Please design the silver cover plate on the long side of a ceiling-rail robot. It is what visitors see, and it holds the stop button.

Coordinates: x from the body's middle, z from the rail's underside, y outward from the body's centre plane. Behind it is a black body shell, up to 296 wide, from z = -194 to 98, with its face between y = 86 and 91. Beyond x = ±88 the face slopes back by 13 to each rounded corner. Six 2.9 mm tapping screws come from inside the shell and enter your part from y = 83, 6.5 deep, at (±116, 72), (±116, -4) and (±60, -122). In front of each screw the shell is cut away 7 mm wide, down to y = 83. No screw may show.

The button sits at x 0, z -94: 22 mm thread, 30 mm bezel, 27 mm ring nut, for panels of 1 to 6. The nut has a 32 mm hole in the shell to itself. Stay within y = 100. UL 94 V-0, indoors. 240 a year.

At 240 a year a mould pays, and it gives curved face, rim and screw bosses in one piece. ABS V0 meets the fire rating and takes silver paint.

The wall is 2.5. The face bulges to y = 95 on a radius of 2,700, since a large flat moulding shows every sink mark. Its outline is 286 wide at the shoulders and narrows to 176 at the foot, 295 high. The rim leans 2 degrees for release. Below the shoulders it follows the shell behind it with 0.2 of play; above them it ends at y = 80, and the gap to the shell's rounded corners grows to about 6 at the top.

Six blind bosses, 6 mm with 2.3 holes, take the screws. Four start at y = 83, and the two at z = 72 start at y = 80. The shallowest, at the foot, still leave 7.9 of depth for the 6.5 of screw, so nothing breaks through.

From y = 83 the two bosses at z = 72 would not seat: the shell's sloping face lies at y = 82.3 there, 0.7 short of their middles, so each would bear on one edge at most. The shell's designer is asked to take the wells there down to y = 80, and the screw seats 3 further in as well, so that the screws still enter by 6.5. The shell needs this before either mould is cut: on a shell without it the cover would stand off by about 3 at the top.

Round the button the wall thickens to 4.2, with a flat disc of 32 for the bezel on the curved face. The nut clamps this part alone. The plastic enters where the button will be, and drilling the 22.4 hole removes the sprue.

The model, in FreeCAD:

```python
"""Shield. The silver cover; it is screwed to the shell from inside.

Outward is -y here: the brief's y = 95 is y = -95.
"""

import FreeCAD as App
import Part
from FreeCAD import Vector
import math

FLOOR_Z = -190
FLOOR_HALF = 76
DRAFT = 1
TAPER = math.tan(math.radians(DRAFT))
BODY_WALL = 3
BODY_EDGE = 6
TONGUE = 88
FACET = 13
BODY_BOTTOM, BODY_TOP = FLOOR_Z - BODY_WALL - FLOOR_HALF * TAPER, 98
BODY_ROWS = [(BODY_BOTTOM, 139, 86), (-150, 142, 88.5), (-90, 146, 90.5), (-22, 148, 91), (40, 145, 90), (BODY_TOP, 139, 88)]
SHIELD_FRONT, SHIELD_CROWN_Z, SHIELD_CROWN_R, SHIELD_WALL, SHIELD_DRAFT = 95, -30, 2700, 2.5, 2
SHIELD_OUTLINE = [(TONGUE, -194, 5), (TONGUE + 1, -88, 85), (143, -23, 16), (138, 101, 16)]
SHIELD_SCREWS, SHIELD_SEAT = [(x * side, z) for x, z in ((116, 72), (116, -4), (60, -122)) for side in (-1, 1)], 80
BUTTON_Z, BUTTON_PANEL = -94, (90.4, 94.6)
BUTTON_NUT_D = 27
PX = Vector(1, 0, 0)
PY = Vector(0, 1, 0)
NY = Vector(0, -1, 0)


def outline(points, at, tilt, inset=0):
    """A wire through counterclockwise corners (u, v, radius), moved in by inset, then tilted about x and put at a point."""
    corners = []
    for before, (u, v, radius), after in zip(points[-1:] + points[:-1], points, points[1:] + points[:1]):
        # inward normals of the two sides that meet here
        a = Vector(before[1] - v, u - before[0], 0).normalize()
        b = Vector(v - after[1], after[0] - u, 0).normalize()
        reach = radius if a.cross(b).z > 0 else -radius
        centre = Vector(u, v, 0) + (a + b) * (reach / (1 + a.dot(b)))
        corners.append([centre - n * (reach - inset) for n in (a, (a + b).normalize(), b)])
    edges = []
    for corner, after in zip(corners, corners[1:] + corners[:1]):
        if corner[0].distanceToPoint(corner[2]) > 1e-6:
            edges.append(Part.Arc(*corner).toShape())
        edges.append(Part.LineSegment(corner[2], after[0]).toShape())
    wire = Part.Wire(edges)
    wire.Placement = App.Placement(at, App.Rotation(PX, tilt))
    return wire


def mirrored(points):
    """The right half of an outline, and its mirror image."""
    return [*points, *((-p[0], *p[1:]) for p in reversed(points))]


def rod(d, at, along, length):
    return Part.makeCylinder(d / 2, length, at, along)


def boss(d, at, along, length):
    """A moulded boss or cored hole: it widens from d by the draft."""
    return Part.makeCone(d / 2, d / 2 + length * TAPER, length, at, along)


PAST_SEAM, FAR = 20, 250


def off_seam(edges):
    return [e for e in edges if e.CenterOfMass.y < PAST_SEAM - 1]


def body_skin(inset):
    """The front half of the body, or the room inside it: flat in front, with a facet to each corner, and drafted from the seam."""
    sections = []
    for z, length, depth in BODY_ROWS:
        lean, corner = (z == BODY_TOP) - (z == BODY_BOTTOM), depth - FACET - 0.85 * inset
        half = [(TONGUE, inset - depth, 30 - inset), (length - inset, -corner, 10 - inset), (length - inset + (corner + PAST_SEAM) * TAPER, PAST_SEAM, 0)]
        sections.append(outline(mirrored(half), Vector(0, 0, z - lean * inset), lean * DRAFT))
    skin = Part.makeLoft(sections, True, False, False, 8)
    caps = sorted(skin.Faces, key=lambda f: f.CenterOfMass.z)
    return skin.makeFillet(BODY_EDGE - inset, off_seam(caps[0].Edges + caps[-1].Edges))


# The shell's face slopes away behind the top two bosses, so these and their screws sit 3 further in
SHELL_SHIELD_HOLES = ([Vector(x, -SHIELD_SEAT, z) for x, z in SHIELD_SCREWS[:2]]
                      + [Vector(x, -SHIELD_SEAT - 3, z) for x, z in SHIELD_SCREWS[2:]])
BUTTON_HOLE = rod(22.4, Vector(0, -SHIELD_FRONT - 1, BUTTON_Z), PY, SHIELD_FRONT - BUTTON_PANEL[0] + 1.01)


def crown_face(shape, radius):
    """The crowned face of that radius."""
    faces = [f for f in shape.Faces if isinstance(f.Surface, Part.Cylinder) and abs(f.Surface.Radius - radius) < 0.01]
    return max(faces, key=lambda f: f.Area)


def shield_slab(inset):
    """All that lies behind the crowned face of the shield, within its outline."""
    points, start, height = mirrored(SHIELD_OUTLINE), inset - SHIELD_SEAT, 20
    slab = Part.makeLoft([
        outline(points, Vector(0, start, 0), 90, inset),
        outline(points, Vector(0, start - height, 0), 90, inset + height * math.tan(math.radians(SHIELD_DRAFT))),
    ], True, True)
    crown = Part.makeCylinder(SHIELD_CROWN_R - inset, 2 * FAR, Vector(-FAR, SHIELD_CROWN_R - SHIELD_FRONT, SHIELD_CROWN_Z), PX)
    slab = slab.common(crown)
    if not inset:
        slab = slab.makeFillet(SHIELD_WALL - 0.5, crown_face(slab, SHIELD_CROWN_R).Edges)
    return slab


def behind_shield():
    """The shell with a little play, which the rim of the shield follows."""
    points = [(FAR, -FAR), (-SHIELD_SEAT - 4, -FAR), (-SHIELD_SEAT - 4, BODY_BOTTOM + 10), (-SHIELD_SEAT, BODY_BOTTOM + 14), (-SHIELD_SEAT, FAR), (FAR, FAR)]
    section = Part.Face(Part.makePolygon([Vector(-FAR, y, z) for y, z in points + points[:1]]))
    return section.extrude(Vector(2 * FAR, 0, 0)).fuse(body_skin(-0.2))


def moulded_shield():
    shield = shield_slab(0).cut(shield_slab(SHIELD_WALL)).cut(behind_shield())
    bosses = [
        boss(BUTTON_NUT_D + 1, Vector(0, -BUTTON_PANEL[0], BUTTON_Z), NY, BUTTON_PANEL[1] - BUTTON_PANEL[0] - 1.5),
        rod(32, Vector(0, 1.5 - BUTTON_PANEL[1], BUTTON_Z), NY, 1.5),
    ]
    holes = []
    for start in SHELL_SHIELD_HOLES:
        length = SHIELD_FRONT - (start.z - SHIELD_CROWN_Z) ** 2 / (2 * SHIELD_CROWN_R) - SHIELD_WALL + start.y
        bosses.append(boss(6, start, NY, length + 1))
        holes.append(rod(2.3, start, NY, min(length, 8)))
    shield = shield.multiFuse(bosses).removeSplitter().cut(holes)
    inside = crown_face(shield, SHIELD_CROWN_R - SHIELD_WALL)
    return shield.makeFillet(0.7, inside.Edges)  # the roots of rim and bosses


moulding = moulded_shield()

result = moulding.cut(BUTTON_HOLE)
Part.show(result)
```
